A brush drive sits at the outer end of a 4 mm steel plate that swings about an upright pivot. This part lies under the plate and leads the brush's load to the pivot; the robot has one on each side, mirrored. From the pivot's axis, with x outward and y rearward in mm, the drive's 80 mm round flange is centred at (155, 108). The pivot's housing seats from below with an 84 mm flange and four M6 screws on a 70 mm circle, at 45° to x and y, and a 50 mm flange must pass up through its middle. Keep clear of a fixed 20 mm pin that reaches (56, 88) when the plate has swung in, of a 14 mm nut at (99, 134) that needs a spanner, and of an M4 screw's tip at (75, 58). The brush pushes up with 175 N at most. Make 120 a year for wet surroundings.

The load is bending: 175 N on a lever of 189 mm. I lay a flat bar of 6 mm S235 straight from pivot to drive, laser-cut, welded along the plate's underside and powder coated with it. Being flat, it serves the other side turned over.

It is 84 mm wide, the same as the housing's flange. A 54 mm hole lets the 50 mm flange through. The outer end is an arc 46 mm from the drive's axis, 6 mm clear of its flange. Round bites in one edge, of 15 mm radius for the pin and 20 mm for the nut and its spanner, and an 8 mm hole clear the rest.

The housing's screws thread into it, with 6 mm of M6, tapped after welding. Across the outermost of them it carries 175 × 154 = 27 N·m on a section modulus of 468 mm³, or 58 MPa, without counting the plate.

The part in CadQuery (millimetres):

```python
"""Wing doubler. Under the wing's plate from the pivot to the reducer, about its own middle plane. The pivot's axis stands at x = 255, y = -446, not at the origin. The pivot's housing is screwed to it."""

import math
import cadquery as cq

SIDES = (1, -1)


def polar(r, degrees, about=(0, 0)):
    return about[0] + r * math.cos(math.radians(degrees)), about[1] + r * math.sin(math.radians(degrees))


def circle_of(d, count, first=0, about=(0, 0)):
    return [polar(d / 2, first + 360 * k / count, about) for k in range(count)]


def bearing(start, end):
    return math.degrees(math.atan2(end[1] - start[1], end[0] - start[0]))


def holes(points, d, depth):
    """Holes at the points, about the middle plane. A thread is plain, at its major diameter."""
    return cq.Workplane("XY").pushPoints(points).circle(d / 2).extrude(depth / 2, both=True)


CAN_D = 80
WING_BRUSH = (410, -338)
WING_PIVOT = (255, -446)
WING_SWING = 18
HOOD_R = 60
HOOD_SCREWS = [(330, WING_BRUSH[1] + s * (HOOD_R - 10)) for s in SIDES]
STOP_PIN_AT = (281, -345)
STOP_PIN_D = 20
FEED_R = 62
WING_NOZZLE = polar(FEED_R, 155, WING_BRUSH)
DOUBLER_T = 6
WING_DOUBLER_W = 84
PIVOT_PCD = 70
PIVOT_HOLE = 54
FOLDED_STOP = polar(math.dist(WING_PIVOT, STOP_PIN_AT), bearing(WING_PIVOT, STOP_PIN_AT) - WING_SWING, WING_PIVOT)  # the stop pin's place on the folded wing

doubler = (
    cq.Workplane("XY")
    .moveTo((WING_PIVOT[0] + WING_BRUSH[0]) / 2, (WING_PIVOT[1] + WING_BRUSH[1]) / 2)
    .slot2D(math.dist(WING_PIVOT, WING_BRUSH) + WING_DOUBLER_W, WING_DOUBLER_W, bearing(WING_PIVOT, WING_BRUSH))
    .extrude(DOUBLER_T / 2, both=True)
)
for spot, d in ((WING_BRUSH, CAN_D + 12), (WING_NOZZLE, 40), (FOLDED_STOP, STOP_PIN_D + 10), (WING_PIVOT, PIVOT_HOLE), (HOOD_SCREWS[1], 8)):
    doubler = doubler.cut(holes([spot], d, DOUBLER_T))
doubler = doubler.cut(holes(circle_of(PIVOT_PCD, 4, 45, WING_PIVOT), 6, DOUBLER_T))

result = doubler
```
